Shaft for the driven roller of a short feed belt.
- Datum: the outer face of the drive-side frame; distances are positive outwards, negative towards the far side.
- Drive-side 6203 bearing (bore 17, 12 wide): +7 to +19, fixed endways.
- Gearbox: hollow shaft of 14 mm bore for a 5 mm key, from +26 to +86.
- Roller: 206 long, bore 20.1, centred at −107.5, with a 6 mm cross hole at its middle.
- Far 6203 bearing: −222 to −234. It comes off with its frame whenever the belt is changed, and must allow for sheet-metal tolerances.
- Felt seals run beside both bearings on a 20 mm diameter.
- 250 rpm, either way; 1.8 N m, 4 at the start. Allow 500 N of belt pull.
- Feed dust, wash water.
- 200 a year.

Bright 304 bar of 20 mm suits the seals and the roller's bore as it comes, so only the ends are turned.

At the drive end a 17.01 mm journal takes the bearing as a press fit, between the shoulder at +7 and a circlip groove at +19. Then a 13.97 mm stub slides into the gearbox. It ends at +74 and has a keyway 25 long and 3 deep.

The far journal is 16.99 mm, so its bearing slides on and off by hand. The shoulder there is at −221 and the circlip groove starts at −235, which gives the 12 mm bearing 1 mm of float each way from its place at −222 to −234. A groove at −234 would allow only for frames that stand too close: with frames a few tenths of a millimetre too far apart, the bearing would cover it and the circlip couldn't go in. Beyond the groove 1.4 mm of shaft is left.

A 6 mm hole at −107.5 takes the roller's cross pin. 4 N m across a 20 mm shaft is 200 N on each side of it. This hole is also the weakest place. With the belt's 500 N spread along the roller, bending there is about 17 N m, or 45 MPa, which is low for a turning shaft.

The part in CadQuery (millimetres):

```python
"""Roller shaft. Its far bearing is lightly loaded, and slides off with the rear frame when the belt is changed"""

import cadquery as cq

STOUT = 1.5
SLIP = 0.03
KEY_GRIP = 0.02
RING_FIT = 0.01
FLOAT = 1  # play at the far bearing, each way
SHAFT_D, STUB_D, STUB_END = 20, 14, 74
BORE_6203 = 17
WIDTH_6203 = 12
SHAFT_GROOVE = (16.2, 1.1)
BEARING_SEAT = 7
JOURNAL_END = 22.5
STUB_KEY, STUB_KEY_AT, STUB_KEY_DEPTH = (5, 25), 56, 3  # DIN 6885 A 5 x 5 x 25
FRAME_HALF = 106
BEARING_END = BEARING_SEAT + WIDTH_6203
UP = (0, 0, 1)
RIGHT = (1, 0, 0)
BACK = (0, 1, 0)

ROLLER_PIN = cq.Plane(origin=(0, 0, -FRAME_HALF - STOUT), xDir=BACK, normal=RIGHT)


def turned(*steps):
    """A solid turned about z, from (diameter, z) corners; a third number chamfers that corner."""
    points = []
    for i, (d, z, *edge) in enumerate(steps):
        corner = cq.Vector(d / 2, z)
        if edge:
            for next_d, next_z, *_ in (steps[i - 1], steps[(i + 1) % len(steps)]):
                along = (cq.Vector(next_d / 2, next_z) - corner).normalized()
                points.append(corner + along * edge[0])
        else:
            points.append(corner)
    return cq.Workplane("XZ").polyline(points).close().revolve(360, (0, 0), (0, 1))


def keyway(d, z, key, depth):
    """A keyway's outline, on its floor, on the +x side of a shaft."""
    floor = cq.Plane(origin=(d / 2 - depth, 0, z), xDir=UP, normal=RIGHT)
    return cq.Workplane(floor).slot2D(key[1], key[0] - KEY_GRIP)


def drive_shaft(*rest):
    """A shaft with the common drive end: bearing seat, circlip groove and keyed stub for a hollow gearbox."""
    groove_d, groove_w = SHAFT_GROOVE
    stub, journal = STUB_D - SLIP, BORE_6203 + RING_FIT
    shaft = turned((0, STUB_END), (stub, STUB_END, 0.8), (stub, JOURNAL_END), (journal, JOURNAL_END, 0.5),
                   (journal, BEARING_END + groove_w), (groove_d, BEARING_END + groove_w), (groove_d, BEARING_END),
                   (journal, BEARING_END), (journal, BEARING_SEAT), (SHAFT_D, BEARING_SEAT, 0.3), *rest)
    return shaft.cut(keyway(STUB_D, STUB_KEY_AT, STUB_KEY, STUB_KEY_DEPTH).extrude(STUB_D))


def clipped_journal(shoulder, end, play=0):
    """The steps of a shaft's end on which a 6203 slides, between a shoulder and a circlip."""
    clip, journal, (groove_d, groove_w) = shoulder + play + WIDTH_6203, BORE_6203 - RING_FIT, SHAFT_GROOVE
    return [(SHAFT_D, shoulder, 0.3), (journal, shoulder), (journal, clip), (groove_d, clip), (groove_d, clip + groove_w),
            (journal, clip + groove_w), (journal, end, 0.4), (0, end)]


def other_end(steps):
    return [(d, -z, *edge) for d, z, *edge in steps]


far = 2 * (FRAME_HALF + STOUT)
shaft = drive_shaft(*other_end(clipped_journal(far + BEARING_SEAT - FLOAT, far + JOURNAL_END, 2 * FLOAT)))

result = shaft.cut(cq.Workplane(ROLLER_PIN).circle(6 / 2).extrude(SHAFT_D, both=True))
```
